Ten battery cells stand face to face in a row, pressed between two earthed aluminium end plates. Design the insulating layer between an end cell and its plate.

- Cell face: 148 x 97 mm, with only a thin film wrap.
- Plate face: 150 x 97 mm, on the same centre.
- Insulating strips, 1 mm thick, lie along the cell's two 97 mm edges. Your part must close off their ends too.
- A flat moulding crosses the cells' tops and a heat pad lies under their bottoms, so nothing may stand out beyond the 97 mm.

Cell and plate can differ by up to 657 V DC. The row stays under pressure for life, in a sealed housing at -10 to 40 °C outside. The layer must be flame-retardant and must not give under that pressure. Its thickness adds to the row's length at both ends, and length is short. We need 120,000 a year.

The job is to keep 657 V off an earthed plate in as little length as possible, under lasting pressure. I use flame-retardant polycarbonate sheet, cut on a steel-rule die. It is solid, so it takes no part in the springing of the row.

The sheet is 0.5 mm thick. At roughly 15 kV/mm that withstands 0.5 x 15 = 7.5 kV, and two liners add only 1 mm to the row.

Its 150 mm length is the cell's 148 mm plus the two 1 mm side strips. It therefore covers the strips' ends and leaves no open joint at the corner between cell and plate. The 97 mm width is flush with the cell, so the liner holds neither the moulding above nor the heat pad below away from the cells. At these flush edges the path over the sheet is only 0.5 mm, so the cell's film must insulate there too; a voltage test has to prove it. The corners have a 1 mm radius.

CAD program (OpenSCAD, mm):

```openscad
// End liner.

$fn = 96;

CELL_W = 148;
CELL_H = 97;
END_LINER = 0.5;
SIDE_LINER = 1;
ROW_H = CELL_W + 2 * SIDE_LINER;

length = CELL_H;
width = ROW_H;
t = END_LINER;

// Rectangle of size [x, y, corner radius], centred.
module rounded(size) {
    offset(r = size[2])
        square([size[0] - 2 * size[2], size[1] - 2 * size[2]], center = true);
}

linear_extrude(height = t, center = true)
    rounded([length, width, 1]);
```
